Electricians choose the cable entries of a distribution board on site, so each end of its case needs a removable blank that they can drill for glands from M20 to M63. It covers an opening of 460 x 124 mm, centred 134 mm from the front of a case 580 mm wide and 235 mm deep, and presses a 10 mm wide foam frame round that opening from 2.3 to 1.5 mm thick, against a reaction of about 145 N. Six M6 threaded seats stand 1.5 mm proud of the case, in two rows 160 mm apart at 250 mm pitch about the same centre; an M6 earth stud goes on the inner side, 205 mm to one side and 26 mm behind the centre, and the joint must keep IP42 indoors, on 6,000 pieces a year.

The installer needs plain metal to drill, so I put no holes over the opening. Even a 63 mm hole on the centreline leaves about 30 mm to each long side of the opening.

I cut the plate flat by laser from DC01 steel, to which the earth stud can be welded, and powder coat it with the stud's contact face masked. It is 2 mm thick because it must hold the foam down over 250 mm between screws: it is (2 / 1.5)³ = 2.4 times as stiff as 1.5 mm sheet.

At 572 x 188 mm it stays 4 mm inside the case's sides and leaves 10.5 mm of metal between the screw holes and its long edges.  The plate bottoms on the raised seats, so the foam is squeezed (2.3 - 1.5) / 2.3 = 35% at the screws, however hard they are tightened, and somewhat less between them. Cut edges are broken by 0.3 mm, since people handle them.

CAD program (OpenSCAD, mm):

```openscad
// Gland plate.

$fn = 96;

EDGE_BREAK = 0.3;  // chamfer on all cut edges, the holes' rims included
GLAND = [572, 188];
GLAND_T = 2;
GLAND_R = 3;
GLAND_PITCH = [250, 160];
HOLE_D = 7;
eps = 0.01;

function grid(pitch, nx = 2, ny = 2, at = [0, 0]) =
    [for (i = [0 : nx - 1], j = [0 : ny - 1])
        [at[0] + (i - (nx - 1) / 2) * pitch[0], at[1] + (j - (ny - 1) / 2) * pitch[1]]];

// A disc with both rims chamfered.
module corner(r, t, c) {
    cylinder(r1 = r - c, r2 = r, h = c);
    translate([0, 0, c]) cylinder(r = r, h = t - 2 * c);
    translate([0, 0, t - c]) cylinder(r1 = r, r2 = r - c, h = c);
}

module blank(size, r, t, c) {
    hull()
        for (p = grid([size[0] - 2 * r, size[1] - 2 * r]))
            translate(p) corner(r, t, c);
}

// A through hole with both rims chamfered.
module hole(d, t, c) {
    translate([0, 0, -eps]) cylinder(d = d, h = t + 2 * eps);
    translate([0, 0, -eps])
        cylinder(r1 = d / 2 + c + eps, r2 = d / 2 - eps, h = c + 2 * eps);
    translate([0, 0, t - c - eps])
        cylinder(r1 = d / 2 - eps, r2 = d / 2 + c + eps, h = c + 2 * eps);
}

difference() {
    blank(GLAND, GLAND_R, GLAND_T, EDGE_BREAK);
    for (p = grid(GLAND_PITCH, 3))
        translate(p) hole(HOLE_D, GLAND_T, EDGE_BREAK);
}
```
